A robot's gripper needs a hollow neck that carries it, houses its motor and rolls without end.

Distances from the front bearing's front face, plus toward the gripper.
- Bearings: bore 30, 7 wide, at −7 to 0 and −115 to −108. The shaft goes in from the front.
- Gear: bore 30, from −135 to −115, held by two 2.5 mm screw points at −131, 90 degrees apart.
- Slip ring: a 24.96 plug, 11 long, in the rear end. Its leads run forward inside.
- Gripper: face at 80, 54 in diameter, pilot 39.96 × 2, four M3 on a 47 circle, at 30, 150, 210 and 330 degrees. Its motor, 26 × 66, reaches back from there.
- A camera cable leaves sideways at 64, on the side at 180 degrees, through a bush for a 5 mm hole.
- Load: 49 N at 267, plus the gripper, about 15 N m at the front bearing. Torque 14 N m at peak.
- 20 yearly.

Two diameters meet here: a 30 mm shaft for the bearings and a 54 mm neck for the gripper's motor. Turning both from one 7075 bar avoids a joint where the bending is greatest. With its 25 bore, the section at the front bearing sees 15,000 / 1,372 = 11 MPa.

Only the front journal is cut tight, to 30.01. Behind it the shaft is 29.98, so it slides through the front bearing until that one's own journal arrives. A 33.6 shoulder then stops on the inner ring. The rear bearing's inner ring would creep on the loose 29.98, so it is bonded there.

The neck is bored 40, which takes the motor and the gripper's pilot. Behind the end face the bore opens to 50 and leaves a 2 mm wall, but the last 10 mm stay thick for the M3 threads. Outside, the neck has a 44 mm waist. Under it the bore stays 40, which leaves 2 mm there too, and behind it the bore opens to 50 again.

Small drilled holes take the gear's screw points, so torque does not rest on friction.

The part in CadQuery (millimetres):

```python
"""Roll shaft. It slides through the front bearing as far as that one's own journal.
That bearing's front face lies at z = 305, and +z points toward the gripper."""

import math
import cadquery as cq


def polar(r, angle):
    return r * math.cos(math.radians(angle)), r * math.sin(math.radians(angle))


THREADS = {2.5: (0.45, 2.05, 2.9), 3: (0.5, 2.5, 3.4), 4: (0.7, 3.3, 4.5), 5: (0.8, 4.2, 5.5), 6: (1, 5, 6.6), 8: (1.25, 6.8, 9), 14: (1.5, 12.5, 14.5)}
DOG_HOLE = 2.6
LEAD_IN = 0.4  # chamfer on bores and spigots
GRIP = 0.01
ROLL_FRONT = 305
ROLL_BACK = 170
ROLL_GEAR_SCREWS = (0, 90)
ROLL_BORE = 25
ROLL_GEAR_HUB = 8
NECK_D, NECK_WAIST, NECK_BORE, NECK_END, NECK_SCREWS = 54, 44, 40, 385, [polar(23.5, a) for a in (30, 150, 210, 330)]
GRIP_CABLE_X = 369


def half_section(*points):
    """What a turned piece is revolved from: points (diameter, z) or (diameter, z, chamfer)."""
    path, plain = [], [cq.Vector(p[0] / 2, p[1]) for p in points]
    for k, p in enumerate(points):
        sides = (plain[k - 1], plain[(k + 1) % len(points)])
        path += [plain[k] + (q - plain[k]).normalized() * p[2] for q in sides] if len(p) > 2 else [plain[k]]
    return cq.Workplane("XZ").polyline(path).close()


def bored(points, z, d, depth):
    """Cutters for holes going down from z."""
    return cq.Workplane("XY", origin=(0, 0, z)).pushPoints(points).circle(d / 2).extrude(-depth)


def tapped(body, points, z, size, depth):
    """A blind thread is drilled two and a half pitches deeper."""
    pitch, drill, _ = THREADS[size]
    return body.cut(bored(points, z, size, depth)).cut(bored(points, z, drill, depth + 2.5 * pitch))


def radial(d, z, angle, hole_d, depth):
    """Cutter for a hole going inward from a round face."""
    return (
        cq.Workplane("YZ", origin=(d / 2, 0, z))
        .circle(hole_d / 2)
        .extrude(-depth)
        .rotate((0, 0, 0), (0, 0, 1), angle)
    )


free, front = 30 - 0.02, ROLL_FRONT
hollow = lambda z0, z1: [(NECK_BORE, z0), (NECK_D - 4, z0), (NECK_D - 4, z1), (NECK_BORE, z1)]
shaft = half_section(
    (ROLL_BORE, ROLL_BACK, LEAD_IN),
    (free, ROLL_BACK, LEAD_IN),
    (free, front - 8),
    (30 + GRIP, front - 7),
    (30 + GRIP, front),
    (33.6, front),
    (33.6, front + 1),
    (NECK_D, front + 1, 1),
    (NECK_D, front + 22, 1),
    (NECK_WAIST, front + 22),
    (NECK_WAIST, front + 50),
    (NECK_D, front + 50, 1),
    (NECK_D, NECK_END, LEAD_IN),
    (NECK_BORE, NECK_END, LEAD_IN),
    *hollow(NECK_END - 10, front + 52),
    *hollow(front + 20, front + 5)[:3],
    (ROLL_BORE, front + 5),
).revolve(360, (0, 0, 0), (0, 1, 0))
shaft = tapped(shaft, NECK_SCREWS, NECK_END, 3, 7)
for angle in ROLL_GEAR_SCREWS:
    shaft = shaft.cut(radial(30, ROLL_BACK + ROLL_GEAR_HUB / 2, angle, DOG_HOLE, 5))
shaft = shaft.cut(radial(NECK_D, GRIP_CABLE_X, 180, 5, 4))  # for the grip camera's cable

result = shaft
```
